A service opening in the lid of a robotic mower, 22 x 9 mm, has to stay shut against rain and a garden hose, and be opened now and then with a screwdriver. From the opening's centre, pilot holes for 2.9 mm screws lie 19 mm to each side along its length, 8 mm deep in a flat face, and a foam pad 26 x 14 x 2 mm covers the opening and must be pressed to 1.3 mm round its edge. Across its length the face is flat for 12.5 mm on one side, where a console begins, and 11.5 on the other, and 20,000 covers are needed a year.

The flat strip is 24 mm wide, so a cover 19 mm wide and 52 long fits with room on both sides and reaches past the screws. It is injection-moulded in ASA, which stands sun and rain.

Underneath, a recess 1.3 mm deep takes the foam. The cover sits hard on the lid round it, so the screws set the squeeze to 0.7 mm of 2 whatever their torque. Only the recess's edge, 1.5 mm wide, presses the pad; its middle is hollowed to 6.5 mm, which also keeps the moulding from sinking there.

The screw heads lie in wells 6.4 mm across on a floor 2 mm thick, and the screws stand outside the foam, so their holes need no seal. The base is 3 mm high, and a raised block of 26 x 14 mm, the foam's size, brings the cover to 9; nothing is thicker than 3. A block 40 mm long on a base of 4.5 would sink at its ends: between each well and the hollow they would be solid, 4.4 mm thick and 9 high, and the base round the wells 4.5 thick, against 2.5 over the hollow. On the low base the screw heads, 2.4 high, stand 1.4 mm out of their wells.

The model, in FreeCAD:

```python
"""Port cover. The opening's centre is at x = 48, y = 65.5 and its length runs along x; the lid's face is at z = 242, and the console lies toward -y."""

import math
import FreeCAD as App
import Part
from FreeCAD import Vector


def lean(height, draft=1):
    return abs(height) * math.tan(math.radians(draft))


SMALL_CLEAR = 3.3
GASKET_GAP = 1.3
LID_TOP = 242
# outlines: x0, x1, y0, y1, corner radius
PORT, PORT_PAD, PORT_SCREWS = (22, 74, 56, 75, 7), (35, 61, 58.5, 72.5, 3), [(29, 65.5), (67, 65.5)]
PORT_SEAL = (35, 61, 58.5, 72.5, 3)


def contour(outline, z=0, inset=0):
    """The closed wire of an outline at height z."""
    x0, x1, y0, y1, r = outline
    x0, x1, y0, y1, r = x0 + inset, x1 - inset, y0 + inset, y1 - inset, r - inset
    m = r * (1 - math.sqrt(0.5))
    arcs = [
        [Vector(x1 - r, y0, z), Vector(x1 - m, y0 + m, z), Vector(x1, y0 + r, z)],
        [Vector(x1, y1 - r, z), Vector(x1 - m, y1 - m, z), Vector(x1 - r, y1, z)],
        [Vector(x0 + r, y1, z), Vector(x0 + m, y1 - m, z), Vector(x0, y1 - r, z)],
        [Vector(x0, y0 + r, z), Vector(x0 + m, y0 + m, z), Vector(x0 + r, y0, z)],
    ]
    edges = []
    for (a, middle, b), following in zip(arcs, arcs[1:] + arcs[:1]):
        edges.append(Part.Arc(a, middle, b).toShape())
        edges.append(Part.LineSegment(b, following[0]).toShape())
    return Part.Wire(edges)


def lofted(sections):
    """A ruled body through sections (outline, z, inset)."""
    return Part.makeLoft([contour(*s) for s in sections], True, True)


def drafted(outline, z0, z1, draft=1, inset=0, past=0):
    """The outline at z0, leaning in toward z1 by the draft; past runs it on beyond z0."""
    return lofted([(outline, z0 - past, inset - lean(past, draft)), (outline, z1, inset + lean(z1 - z0, draft))])


def post(d, z0, z1, draft, x, y):
    """A round post, d across at z0, that grows toward z1 by the draft."""
    return Part.makeCone(d / 2, d / 2 + lean(z1 - z0, draft), z1 - z0, Vector(x, y, z0))


cover = drafted(PORT, LID_TOP, LID_TOP + 3, 3)
cover = cover.makeFillet(1.5, [e for e in cover.Edges if e.BoundBox.ZMin > LID_TOP + 2.9])
cover = cover.fuse(lofted([(PORT_PAD, LID_TOP + 2.5, 0), (PORT_PAD, LID_TOP + 8, 0.2), (PORT_PAD, LID_TOP + 9, 1.2)]))  # ends short of the wells, so that no thick ends sink
cover = cover.cut(drafted(PORT_SEAL, LID_TOP, LID_TOP + 6.5, 2, 1.5))
cover = cover.cut(drafted(PORT_SEAL, LID_TOP, LID_TOP + GASKET_GAP, 3, -0.3, 1))
for x, y in PORT_SCREWS:
    cover = cover.cut(post(6.4, LID_TOP + 2, LID_TOP + 10, 2, x, y))
    cover = cover.cut(post(SMALL_CLEAR, LID_TOP - 1, LID_TOP + 3, 0.5, x, y))

result = cover.removeSplitter()
Part.show(result)
```
